This is the outer cheek of a demolition robot's first boom, a welded box 1,700 mm long between pivots. Two cheeks stand 400 mm apart inside, with two inner ribs between them.

Take the foot pivot as origin, x along the boom and y towards its rear. Four round bosses pass through each cheek:
- 145 mm across at (0, 0) and at (1,700, 0);
- 120 mm across at (760, 70) for the lift cylinder;
- 120 mm across at (885, -90) for the knee cylinder.

The boom bends most at the lift cylinder, by up to 190 kN m, and the four upright plates share that about equally. A breaker shakes the arm, so fatigue matters. Closing strips are welded in between the cheeks. Yearly need: 60.

Bending grows from both pivots towards the cylinders, so the cheek is a long lens: radii of 110 and 105 mm round the end bosses, and about 331 mm deep at the lift pin. There it takes 190 / 4 = 47.5 kN m on 20 x 331² / 6 = 365 cm³, or 130 MPa, with the welded boss making good its hole. That leaves room for the breaker's shaking in 20 mm S355.

The two edges turn through 800 mm radii at mid-length. Both turns bulge outwards, by only about 10° at the front and 7° at the rear, so even a sharp corner would not raise the stress there; the radii just keep the cut edge smooth. At least 26 mm of plate remains outside each cylinder hole and 83 mm between the two.

All holes are 0.2 mm larger than their bosses, so the bosses locate the plates for welding. The cheek is cut flat from plate in one pass. It has no bends or threads, and the same piece serves both sides.

CAD program (OpenSCAD, mm):

```openscad
// First boom side.

$fn = 192;

weld_gap = 0.2;  // a boss in its cut hole
main_boss = 145;
ram_boss = 120;
boom1_l = 1700;
lift_pin = [760, 70];
knee_pin = [885, -90];
side_t = 20;
eps = 1;

// Round ends and rounded corners: x, y, radius
foot_lobe = [0, 0, 110];
belly_corner = [850, -180, 800];
tip_lobe = [boom1_l, 0, 105];
back_corner = [760, 160, 800];

function heading(a, b) = atan2(b.y - a.y, b.x - a.x);
function reach(a, b) = norm([b.x - a.x, b.y - a.y]);

// Arc in the corner between the tangents to two lobes, anticlockwise
function corner_arc(before, corner, after, steps = 16) =
    let (
        way_in = heading(before, corner) + asin(before.z / reach(before, corner)),
        way_out = heading(corner, after) - asin(after.z / reach(corner, after)),
        turn = (way_out - way_in + 720) % 360,
        r = corner.z,
        mid = way_in - 90 + turn / 2,
        centre = [corner.x, corner.y] - r / cos(turn / 2) * [cos(mid), sin(mid)]
    )
    [for (i = [0:steps])
        let (t = way_in - 90 + turn * i / steps)
        centre + r * [cos(t), sin(t)]];

module lobe(l) {
    translate([l.x, l.y]) circle(r = l.z);
}

module outline() {
    hull() {
        lobe(foot_lobe);
        polygon(corner_arc(foot_lobe, belly_corner, tip_lobe));
        lobe(tip_lobe);
        polygon(corner_arc(tip_lobe, back_corner, foot_lobe));
    }
}

module holes(points, d) {
    for (p = points)
        translate([p.x, p.y, -eps])
            cylinder(d = d, h = side_t + 2 * eps);
}

difference() {
    linear_extrude(side_t) outline();
    holes([[0, 0], [boom1_l, 0]], main_boss + weld_gap);
    holes([lift_pin, knee_pin], ram_boss + weld_gap);
}
```
